Two 20×52×15 angular contact bearings sit in the back of a vacuum pump's orbiting scroll. Something must hold their outer rings in, and that is this part.

Take the rear face of the outer ring as zero. The ring's flat there runs from radius 22.7 to 25 mm, with a rubber seal inside it. The scroll's boss is 74 mm across and ends 0.6 mm below zero. It has four M4 threads on radius 31, at 90° to each other. Behind, a counterweight turns at 7.8 mm, and the screw heads need 2.2 of that. The part comes on from the motor end, over a 36 mm collar on the crank.

Atmospheric air pushes the scroll off its bearings with 1.7 kN, and all of that passes through here. The place is dry and on the air side. We build 3,000 pumps a year, with one in each.

All this part does is pull on a narrow ring face, so a flat washer with four holes will do. It is laser cut from 4 mm S235 and zinc plated, which is allowed because no gas comes here.

The 46 mm bore clears the bearing's seal, covers 2 mm of the outer ring's flat and passes over the crank's collar. The outside is 74 mm, flush with the boss. The ring rests on the bearing and not on the boss, so the 0.6 mm gap lets the screws clamp.

Thickness follows from the screws' clamp, which must exceed the thrust. Tightened to 0.7 N·m, with thread lock, each M4 pulls with about 0.7 / (0.2 × 0.004) = 875 N. Four give 3,500 N, twice the thrust, which then adds little: it mostly relieves the scroll's floor under the bearings. The screws pull at radius 31, and the bearing pushes back at about 24. Cut the ring in half, midway between screws: the screws of one half act 31 × 0.707 = 21.9 mm from the cut, and the bearing's push 24 × 0.637 = 15.3 mm. That makes 1,750 × 6.6 = 11,550 N·mm on two sections of 14 × 4² / 6 = 37.3 mm³ each, so the stress is about 155 MPa. At 2 mm it would be four times that, past the steel's 235 MPa yield. So would 4 mm be at the 3 N·m usual for an M4, which would bend the plate for good: the 0.7 N·m must stand on the assembly drawing. With screw heads, 4 mm still leaves 1.6 mm to the counterweight.

CAD program (build123d, mm):

```python
"""Bearing retainer."""

import math
from build123d import *

BOSS_R = 37
RETAINER_T = 4
RETAINER_BOLTS = 31


def polar(r, angle):
    return r * math.cos(math.radians(angle)), r * math.sin(math.radians(angle))


def circle_of(r, count, start=0):
    return [polar(r, start + 360 * k / count) for k in range(count)]


RETAINER_SCREWS = circle_of(RETAINER_BOLTS, 4, 45)


def outline(*points, mirrored=False):
    """A face through points; a pair of points is an arc through the first to the second. mirrored adds the half beyond x = 0."""
    with BuildSketch() as sketch:
        with BuildLine():
            here = points[0]
            for step in points[1:] if mirrored or points[-1][-1] == here else (*points[1:], here):
                here = (ThreePointArc(here, *step) if isinstance(step[0], tuple) else Line(here, step)) @ 1
            if mirrored:
                mirror(about=Plane.YZ)
        make_face()
    return sketch.face()


def turned(*points):
    """An outline of (radius, z), revolved."""
    with BuildPart() as body:
        with BuildSketch(Plane.XZ):
            add(outline(*points))
        revolve(axis=Axis.Z)
    return body.part


def ring(r0, r1, z0, z1):
    return turned((r0, z0), (r1, z0), (r1, z1), (r0, z1))


with BuildPart() as body:
    add(ring(23, BOSS_R, 0, RETAINER_T))
    with Locations(RETAINER_SCREWS):
        Hole(4.5 / 2)

result = body.part
```
